A camera head turns on an arm, and its cables allow 190 degrees each way. A fixed pin alone would stop it short of a full turn, so the pin shall push a loose piece before it. Design that piece; 10 a year.

Everything lies on a 55 mm radius about the pan axis; heights are from the arm's flat top.
- Pin: 6 mm, hardened steel, in the arm, 6 mm high.
- Head: aluminium, its underside at 1.3 mm. A groove for the pin runs all round, up to 7.3 mm.
- Opposite the pin's middle position the groove has a deeper slot, 7 mm wide, up to 12.3 mm, with round ends 36 degrees either side of its middle.
- At 190 degrees the piece must be caught between pin and slot end.
- Torque at the stop: 82 N m. No lubrication.

At the stop the pin's flank stands 193.1 degrees round and the slot's end 216.0 degrees. The piece has to fill the 22.9 degrees between them, which is 22 mm along the arc. So it is a curved block with round ends, 22 mm long.

It is 6.6 mm wide, with 0.2 mm of play on each side in the slot, and 12 mm high, with 0.3 mm under the slot's roof. Lying on the arm, it meets the pin with its lower half and the slot's end with its upper 4.7 mm. It is shut in between arm and head and needs no fastening.

82 N m at 55 mm is 1.5 kN. On the slot's end, 6.6 x 4.7 mm, that makes 48 MPa, which brass and aluminium both bear. The pin meets the block's round end only along a line 6 mm high: 250 N/mm, or some 1,900 MPa by Hertz. There the brass yields, until a strip about 0.3 mm wide carries the load at some 900 MPa, three times its yield point. That dent is under 0.01 mm deep and moves the stop by about 0.01 degrees, so the end can stay round. I chose brass because it slides dry on aluminium without seizing. The block is milled from plate, then turned over into soft jaws to finish the back.

CAD program (build123d, mm):

```python
"""Pan stop dog."""

from build123d import *

STAGE_L = 490
CAP_T = 8
FOOT_T = 10
RAISED = 308
BASE_Z = 72
BASE_T = 30
OUTER_Z = BASE_Z + BASE_T
BUMP_H = 20
MIDDLE_Z = OUTER_Z + BUMP_H + FOOT_T + RAISED
FOOT_GAP = 3
INNER_Z, INNER_L = MIDDLE_Z + FOOT_GAP + FOOT_T + RAISED, STAGE_L - FOOT_GAP
COLUMN_TOP = INNER_Z + INNER_L + CAP_T
NECK_H = 46
CLAMP_H = 80
CLAMP_Z = COLUMN_TOP + NECK_H
OFFSET_H = 46
OFFSET_Z = CLAMP_Z + CLAMP_H
OFFSET_TOP = OFFSET_Z + OFFSET_H
WAVE_OUT = 19
SEAT_FRONT = 17
OUTPUT_PILOT = 0.7
PAN_SEAT = OFFSET_TOP - OUTPUT_PILOT + WAVE_OUT
HEAD_Z = PAN_SEAT - SEAT_FRONT
STOP_R = 55
DOG_ANGLE = 8
DOG_W = 6.6
DOG_DEEP = 11


def stop_arc(middle, half, width, plane):
    """A slot along the stop pins' circle."""
    with BuildSketch(plane) as slot:
        SlotArc(Edge.make_circle(STOP_R, start_angle=middle - half, end_angle=middle + half), width)
    return slot.sketch


with BuildPart() as dog:  # it lies on the arm, and slides in the deep part of the head's groove
    extrude(stop_arc(180, DOG_ANGLE, DOG_W, Plane.XY), HEAD_Z - OFFSET_TOP + DOG_DEEP - 0.3)

result = dog.part
```
